- One side plate of a stacker's lift carriage; it joins the fork's heel to two mast rollers. The same plate serves left and right.
- Datum: lower roller axis, x toward the forks, z up; y = 0 at the face toward the rollers.
- Roller stubs with 30 mm spigots sit at z 0 and 288. Their shoulders bear on y = 0, and the rollers' mid-plane is 17 mm outside it. Each roller pushes with 12.65 kN along x, in opposite directions.
- The carriage's front plate has its rear face at x 190.
- A heel bar lies against y = 0 from x 120 to 190, z -123 to -68.
- Lowered, the carriage lands on a base plate at z -52, which ends at x 100. Raised, it meets stops at z 328.
- A fixed pane stands at x -39.
- On the right side, a fixed inductive limit switch senses the plate's rear edge near the top of the lift; its face stands at x -33.5.
- Indoor truck; 300 plates a year.

The plate carries the fork's moment back to the rollers, so it works mainly in its own plane. I cut it by laser from 20 mm S355 and weld everything to it.

The two rollers give 12.65 kN × 288 mm = 3.6 kN m. The neck above the heel bar narrows from 85 to 81.4 mm, and then has up to 165 MPa. The thickness also helps sideways: the rollers run 27 mm outside the plate's middle, so each one also twists it with 0.34 kN m.

Holes of 30.4 mm leave the stubs a little loose, and the welding jig sets their position. That avoids boring the plate.

The rear edge at x -32 clears the pane by 7 mm and the limit switch by 1.5 mm. The lower edge lands on the base plate, and the upper edge meets the stops, so neither end needs an added piece. In front of the base plate the outline slopes down to z -118, which gives the heel bar 70 mm of length to be welded along.

CAD program (build123d, mm):

```python
"""Carriage cheek, in the truck's coordinates: the lower roller axis lies at x 370, z 152, and y = 0 is the middle of the plate's thickness."""

import math
from build123d import *

POST_X = 370
BASE_X, BASE_Z = (300, 470), (80, 100)
HEEL = 580
FORK_TOP = 90
FORK_T = 6
PLATE_T = 20
CARRIAGE_TOP = 480
CHEEK_BACK = 338
ROLLER_Z = (152, 440)
STIFFENER_H = 50
HEEL_BACK = 490
CUT = Mode.SUBTRACT


def sin(angle):
    return math.sin(math.radians(angle))


def tan(angle):
    return math.tan(math.radians(angle))


def outline(*corners):
    """A face through corners (x, y), or (x, y, radius) where they are rounded."""
    ends = []
    for before, corner, after in zip(corners[-1:] + corners[:-1], corners, corners[1:] + corners[:1]):
        p = Vector(*corner[:2])
        if len(corner) == 2:
            ends.append((p,))
            continue
        a, b = (Vector(*before[:2]) - p).normalized(), (Vector(*after[:2]) - p).normalized()
        half, r = a.get_angle(b) / 2, corner[2]
        ends.append((p + a * (r / tan(half)), p + (a + b).normalized() * (r / sin(half) - r), p + b * (r / tan(half))))
    edges = []
    for here, there in zip(ends, ends[1:] + ends[:1]):
        if len(here) == 3:
            edges.append(Edge.make_three_point_arc(*here))
        if (there[0] - here[-1]).length > 1e-6:
            edges.append(Edge.make_line(here[-1], there[0]))
    face = Face(Wire(edges))
    return face if face.normal_at().Z > 0 else -face


def holes(d, *spots):
    with Locations(*spots):
        Circle(d / 2, mode=CUT)


HEEL_LOW = FORK_TOP - FORK_T - STIFFENER_H

front = HEEL - PLATE_T
with BuildPart() as cheek:
    with BuildSketch(Plane.XZ):
        add(outline((CHEEK_BACK, BASE_Z[1], 6), (BASE_X[1] + 5, BASE_Z[1], 4), (HEEL_BACK, HEEL_LOW), (front, HEEL_LOW), (front, CARRIAGE_TOP), (CHEEK_BACK, CARRIAGE_TOP, 6)))
        holes(30.4, *[(POST_X, z) for z in ROLLER_Z])
    extrude(amount=PLATE_T / 2, both=True)

result = cheek.part
```
